- A steel post on a moving gantry carriage holds up one end of a standing cable chain. This part makes the platform on top of it.
- Datum: the post's axis at its upper end; "out" means away from the carriage's housing.
- Post: square steel tube, 50 x 50 x 2 mm.
- Chain: its axis is 8 mm out. Its bracket stands on a foot 35 mm in the out direction and 80 mm across, 5 mm thick, with holes for M5 at ±34 mm across.
- An 8 mm hose and a 4 mm lead come up inside the post and enter the chain 8 mm either side of its axis.
- Load: the chain rocks in the out direction with about 21 N m when the carriage hits its end stop.
- Indoors. 100 a year.

The bracket is wider than the post, so the post needs a head that carries screws beyond its walls and still lets the leads through. A laser-cut S235 plate welded to the tube does that. It is zinc plated together with the post.

Rocking sets the screw load: the bracket turns on its edge, 17.5 mm from the screws, so each of the two pulls 21,000 / 17.5 / 2 = 600 N. The plate is 8 mm thick so that M5 can be tapped straight into it. No nuts have to be reached under the overhang.

It measures 56 x 84 mm. That supports the bracket's foot and leaves a ledge for the weld all round the tube, 3 mm wide at its narrowest.

The opening, 22 x 36 mm, is centred on the chain, 8 mm out. It stays inside the tube's bore, so neither lead meets the wall's edge. Its corners have a 6 mm radius.

CAD program (CadQuery, mm):

```python
"""Post cap."""

import cadquery as cq

SIDES = (-1, 1)
BLOCK_H = 30
RAM = 60
SIDE_T = 15
SIDE_X = RAM / 2 + BLOCK_H  # from the middle of the carriage's housing to the inner faces of its side walls
SIDE_OUT = SIDE_X + SIDE_T
Z_CHAIN_TO = (100, 122)
Z_CHAIN_X = 10
Z_CHAIN_SCREW = 34
POST = 50
POST_CAP_T = 8
EAR_T = 4
POST_X = -SIDE_OUT - EAR_T - POST / 2
POST_CAP_L, POST_CAP_W, POST_CAP_R = 56, 84, 4
CHAIN_WAY, CHAIN_WAY_R = (22, 36), 6

POST_CHAIN_X = Z_CHAIN_X - Z_CHAIN_TO[1] - POST_X
POST_CAP_HOLES = [(POST_CHAIN_X, b * Z_CHAIN_SCREW) for b in SIDES]

chain_way = (
    cq.Workplane("XY")
    .box(*CHAIN_WAY, POST_CAP_T, centered=(True, True, False))
    .edges("|Z")
    .fillet(CHAIN_WAY_R)
    .translate((POST_CHAIN_X, 0, 0))
)

cap = (
    cq.Workplane("XY")
    .box(POST_CAP_L, POST_CAP_W, POST_CAP_T, centered=(True, True, False))
    .edges("|Z")
    .fillet(POST_CAP_R)
    .cut(chain_way)
    .faces(">Z")
    .workplane(origin=(0, 0, POST_CAP_T))
    .pushPoints(POST_CAP_HOLES)
    .hole(5)
)

result = cap
```
